Please design the pump outlet of a pool robot. The pump's shaft rises 25 degrees to the rear, but the jet should leave at 45 degrees, so that it presses the wheels down. Fingers must not reach the blades.

Measure along the shaft from two screw pads on the motor block. These lie 36 mm to each side of the shaft and 22 below it, each with a pilot for a 4.2 × 13 screw. An inlet guard ends at 28 in a flange with a spigot 66.4 mm across and 2.5 long, which centres your part; its 4 mm key points up. The propeller is 63 mm across, its blades run from 35 to 47, and its hub ends at 49.

From about 55 on, the part passes through a 72 mm opening in the body. Nothing may stand out behind the rear tyres: their limit is an upright plane that the shaft's line meets at 89.

Flow: 14 m³/h, in chlorinated or salt water. 30,000 a year.

I make tube, feet and grille as one moulding in glass-filled PP. The bore is 66 mm at the outlet and opens by 0.55 degrees a side toward the guard, where a lead-in takes the spigot and a notch its key. Two hollow legs reach back to the pads, and the screws go down inside them.

Nine louvres, 1.3 mm thick and 11 deep, lean 20 degrees and turn the jet from 25 to 45. Their slots are under 5 mm wide, and the blades run at least 22 mm behind the outer face. One rib across the middle, 2.2 mm thick and as deep as the louvres, 11 mm, runs from wall to wall of the bore and keeps them from being spread; core and cavity each form their side of it. Gussets formed by the cavity alone would join each next louvre only by a film 0.1 mm thick at the outer edge. Once the film tore, 10 N each way would open a middle slot by 3.2 mm, from 4.4 to 7.6. The rib halves the louvres' free length, and their bending falls with its cube: the same pull, midway between rib and wall, opens a slot by 3.2 / 8 = 0.4 mm, to 4.8, so the guard against fingers holds. Along the shaft each louvre still clears the next by 1 mm, so core and cavity meet between them and no slide is needed. Where the cavity forms the slots' ends, they lean 0.55 degrees the other way from the bore, whose own draft would be an undercut of 0.1 mm there.

Cut square, the lower edge would stand about 1.5 mm outside the tyres' plane. I cut the end aslant by 8 degrees, which brings it 3 mm inside.

The part in build123d (millimetres):

```python
"""Outlet duct. Its end is cut aslant, to stay inside the rear tyres. The blades run 22 behind the louvres' face.

z runs along the shaft to the rear, with the screw pads at z = 171, and y points down.
"""

import math
from build123d import *

WALL = 3
DRAFT = 0.8
LEAST = 0.55
CUT, KEEP = Mode.SUBTRACT, Mode.INTERSECT
SIDES = (1, -1)
CLEAR = {2.9: 3.2, 3.5: 3.9, 4: 4.5, 4.2: 4.6}


def tan(angle):
    return math.tan(math.radians(angle))


DUCT_R, DUCT_WALL, DUCT_MOUTH, DUCT_END, DUCT_SLANT, DUCT_LEG, LEG_FOOT = 33, 2.5, 199, 245, 8, (36, -22), 171
LOUVRE, LOUVRE_PITCH, LOUVRE_TURN, LOUVRES = (1.3, 11), 6.4, 20, 9  # thickness and depth; they leave slots of 4.4, and turn the jet up to 45 degrees
CAGE_KEY = 4


def oblong(x0, x1, y0, y1, radius=0):
    return [(x0, y0, radius), (x1, y0, radius), (x1, y1, radius), (x0, y1, radius)]


def outline(points, z=0, plane=Plane.XY):
    """A sketch through corners (a, b), or (a, b, radius) where they are rounded."""
    corners = []
    for before, p, after in zip(points[-1:] + points[:-1], points, points[1:] + points[:1]):
        at, radius = Vector(*p[:2], z), p[2] if len(p) > 2 else 0
        a, b = ((Vector(*q[:2], z) - at).normalized() for q in (before, after))
        half = math.acos(max(a.dot(b), -1)) / 2
        reach = radius / math.tan(half)
        corners.append((at + a * reach, at + (a + b).normalized() * (radius / math.sin(half) - radius), at + b * reach) if radius else (at,))
    edges = []
    for corner, after in zip(corners, corners[1:] + corners[:1]):
        edges += [Edge.make_three_point_arc(*corner)] if len(corner) > 1 else []
        edges.append(Edge.make_line(corner[-1], after[0]))
    return Face(Wire(edges)).moved(plane.location)


def grown(points, by):
    """The same corners, set outward by so much."""
    ring = list(zip(points[-1:] + points[:-1], points, points[1:] + points[:1]))
    hand = math.copysign(1, sum(p[0] * q[1] - p[1] * q[0] for _, p, q in ring))
    moved = []
    for before, p, after in ring:
        a, b = (Vector(q[1] - o[1], o[0] - q[0]).normalized() * hand for o, q in ((before, p), (p, after)))
        at = Vector(*p[:2]) + (a + b) * (by / (1 + a.dot(b)))
        radius = p[2] if len(p) > 2 else 0
        moved.append((at.X, at.Y, radius and max(radius + by * math.copysign(1, a.cross(b).Z * hand), 0.3)))
    return moved


def prism(points, z0, z1, draft=DRAFT, grow=0, plane=Plane.XY):
    """An outline at z0, drawn to z1 with its sides leaning in by the draft."""
    start = outline(grown(points, grow), z0, plane)
    if not draft:
        return Solid.extrude(start, plane.z_dir * (z1 - z0))
    end = outline(grown(points, grow - abs(z1 - z0) * tan(draft)), z1, plane)
    return Solid.make_loft([start.outer_wire(), end.outer_wire()], ruled=True)


def across(points, x0=-260, x1=260, grow=0):
    """A side view (y, z), drawn across the robot."""
    return prism(points, x0, x1, 0, grow, Plane.YZ)


def block(x0, x1, y0, y1, z0, z1):
    return prism(oblong(x0, x1, y0, y1), z0, z1, 0)


def turned(profile):
    """A half section (r, z), revolved about z."""
    return Solid.revolve(outline(profile, plane=Plane.XZ), 360, Axis.Z)


def peg(d, z0, z1, at=(0, 0), draft=0, plane=Plane.XY):
    """A round of diameter d at z0 that narrows toward z1 by the draft."""
    tip = d / 2 - abs(z1 - z0) * tan(draft)
    return turned([(0, z0), (d / 2, z0), (tip, z1), (0, z1)]).moved(plane.location * Pos(*at))


def lead_in(d, mouth, toward):
    """The chamfer at a bore's mouth."""
    return peg(d + 0.6, mouth, mouth + math.copysign(1, toward - mouth), draft=30)


DUCT_LEGS = [(s * DUCT_LEG[0], -DUCT_LEG[1]) for s in SIDES]
DUCT_FACE = Plane((0, 0, DUCT_END), x_dir=(1, 0, 0), z_dir=(0, tan(DUCT_SLANT), 1))


def louvre(k):
    """The section of louvre k, as (y, z): its outer edge, then its inner one."""
    half, depth = LOUVRE[0] / 2 / math.cos(math.radians(LOUVRE_TURN)), LOUVRE[1]
    y = (k - (LOUVRES - 1) / 2) * LOUVRE_PITCH - depth * tan(LOUVRE_TURN) / 2
    z, inner = DUCT_END - y * tan(DUCT_SLANT), y + depth * tan(LOUVRE_TURN)
    return [(y - half, z), (y + half, z), (inner + half, z - depth), (inner - half, z - depth)]


def behind_louvres():
    """The room on the propeller's side of a line that zigzags from edge to edge of the louvres."""
    zigzag = [corner for k in range(LOUVRES) for corner in louvre(k)[::2]]
    face = [(y, DUCT_END + 1 - y * tan(DUCT_SLANT)) for y in (-40, zigzag[-1][0] + 1, 40)]  # beside the louvres, 1 past the duct's end
    return across([face[0], *zigzag, *face[1:], (40, DUCT_MOUTH), (-40, DUCT_MOUTH)], -40, 40)


def middle_rib(z0, z1):
    """Keeps the louvres from being spread. It is 2.2 thick midway, and narrows from z0 toward z1."""
    lean = abs(z1 - z0) / 2 * tan(LEAST)
    return prism([(-1.1 - lean, z0), (1.1 + lean, z0), (1.1 - lean, z1), (lean - 1.1, z1)], -36, 36, 0, plane=Plane.XZ)


with BuildPart() as inner_rib:
    # The core's side of the rib narrows inward, and ends as deep as the louvres
    add(middle_rib(DUCT_END + 6, DUCT_END - 16))
    add(behind_louvres(), mode=KEEP)
    add(prism(oblong(-50, 50, -50, 50), -LOUVRE[1], -40, 0, plane=DUCT_FACE), mode=CUT)
with BuildPart() as louvres:
    # The cavity's side of the rib narrows outward, and its part of the slots' ends opens outward, against the bore's draft
    add(middle_rib(DUCT_END - 16, DUCT_END + 6))
    add(peg(2 * (DUCT_R + DUCT_WALL), DUCT_END - 16, DUCT_END + 6).cut(peg(2 * DUCT_R, DUCT_END + 7, DUCT_END - 17, draft=LEAST)))
    add(behind_louvres(), mode=CUT)
    add([across(louvre(k), -40, 40) for k in range(LOUVRES)])
    add(inner_rib.part)
    add(peg(2 * DUCT_R + DUCT_WALL, DUCT_MOUTH, DUCT_END + 6), mode=KEEP)
with BuildPart() as duct:
    add(peg(2 * (DUCT_R + DUCT_WALL), DUCT_END + 6, DUCT_MOUTH, draft=-LEAST))
    for x, y in DUCT_LEGS:
        add([peg(13.4, DUCT_MOUTH, end, (x, y), LEAST) for end in (LEG_FOOT, DUCT_MOUTH + 12)])
        add(prism(oblong(DUCT_R, math.hypot(x, y), -4, 4), DUCT_MOUTH, DUCT_MOUTH + 12, LEAST).rotate(Axis.Z, math.degrees(math.atan2(y, x))))
    add([peg(2 * DUCT_R, DUCT_END + 6, DUCT_MOUTH - 1, draft=-LEAST), lead_in(2 * DUCT_R + 1, DUCT_MOUTH, DUCT_END)], mode=CUT)
    add(louvres.part)
    add(prism(oblong(-50, 50, -50, 50), 0, 20, 0, plane=DUCT_FACE), mode=CUT)
    add(block(-CAGE_KEY / 2 - 0.1, CAGE_KEY / 2 + 0.1, -40, -30, DUCT_MOUTH - 1, DUCT_MOUTH + 2.7), mode=CUT)
    with Locations(DUCT_LEGS):
        add([peg(8.5, LEG_FOOT + WALL, DUCT_END, draft=-LEAST), peg(CLEAR[4.2], LEG_FOOT - 1, LEG_FOOT + 4)], mode=CUT)

result = duct.part
```
